A child of two and a half to six lifts and pushes a toy wheelbarrow by two of these, one on each handle. The handle is a powder-coated steel tube, 16 mm outside, straight for its last 80 mm and nearly level, with a cut end that must not be reachable. The hand is up to about 60 mm across and pulls upward with as much as 67 N, while also pushing forward and twisting as the barrow is tipped. The grip has to stay on without tools or glue, in rain, sun and sand. We need 120,000 a year.

It is a closed sleeve moulded in TPE of 85 Shore A, soft in the hand and elastic enough to hold itself on. The bore is 15.3 mm, so the 16 mm tube stretches it by 0.7 mm. Three low rings inside, 0.2 mm high, bite on the tube yet still strip off the core pin. A 0.8 mm chamfer at the mouth starts it onto the tube.

The length of 63 mm suits the largest hand, and 2.5 mm of it is the end cap that covers the cut edge. The outside is 19.6 mm, which leaves a wall of about 2 mm and stays thin enough for small fingers. Four ridges on the underside, 14.5 mm apart, stand 1.8 mm proud and fade out toward the top, where the palm rests. Friction is all that holds the grip, so its pull-off force has to be tested.

CAD program (CadQuery, mm):

```python
"""Grip. Along x from its mouth; the finger ridges point down."""

import math

import cadquery as cq

TUBE_D = 16
GRIP_D, GRIP_L, GRIP_CAP, GRIP_EDGE_R, GRIP_DOME = 19.6, 63, 2.5, 1.5, 0.6
GRIP_BORE, GRIP_LEAD = TUBE_D - 0.7, 0.8
RINGS, RING_PITCH, RING_H, RING_R = 3, 15, 0.2, 1  # inside; they bite on the tube
RIDGES, RIDGE_PITCH, RIDGE_W, RIDGE_R, RIDGE_DROP = 4, 14.5, 5, 10, 1.6

# The domed end is part of a sphere centred on the x axis
dome_r = ((GRIP_D / 2) ** 2 + GRIP_DOME**2) / (2 * GRIP_DOME)
half_angle = math.asin(GRIP_D / 2 / dome_r) / 2
dome_mid = (GRIP_L - dome_r * (1 - math.cos(half_angle)), dome_r * math.sin(half_angle))

grip = (
    cq.Workplane("XY")
    .lineTo(0, GRIP_D / 2)
    .lineTo(GRIP_L - GRIP_DOME, GRIP_D / 2)
    .threePointArc(dome_mid, (GRIP_L, 0))
    .close()
    .revolve(360, (0, 0, 0), (1, 0, 0))
    .faces("%CYLINDER")
    .edges(">X")
    .fillet(GRIP_EDGE_R)
)

ridges = (
    cq.Workplane("XY", origin=(0, 0, -RIDGE_DROP))
    .pushPoints(
        [
            (GRIP_L - GRIP_CAP - RIDGE_W / 2 - i * RIDGE_PITCH, RIDGE_R - RIDGE_W / 2)
            for i in range(RIDGES)
        ]
    )
    .circle(RIDGE_W / 2)
    .revolve(360, (0, 0, 0), (1, 0, 0))
)
bore = cq.Workplane("YZ").circle(GRIP_BORE / 2).extrude(GRIP_L - GRIP_CAP)

grip = (
    grip.union(ridges)
    .cut(bore)
    .faces("<X")
    .edges(cq.selectors.RadiusNthSelector(0))
    .chamfer(GRIP_LEAD)
)

rings = (
    cq.Workplane("XY")
    .pushPoints(
        [
            (GRIP_L / 2 + (i - (RINGS - 1) / 2) * RING_PITCH, GRIP_BORE / 2 - RING_H + RING_R)
            for i in range(RINGS)
        ]
    )
    .circle(RING_R)
    .revolve(360, (0, 0, 0), (1, 0, 0))
)

result = grip.union(rings)
```
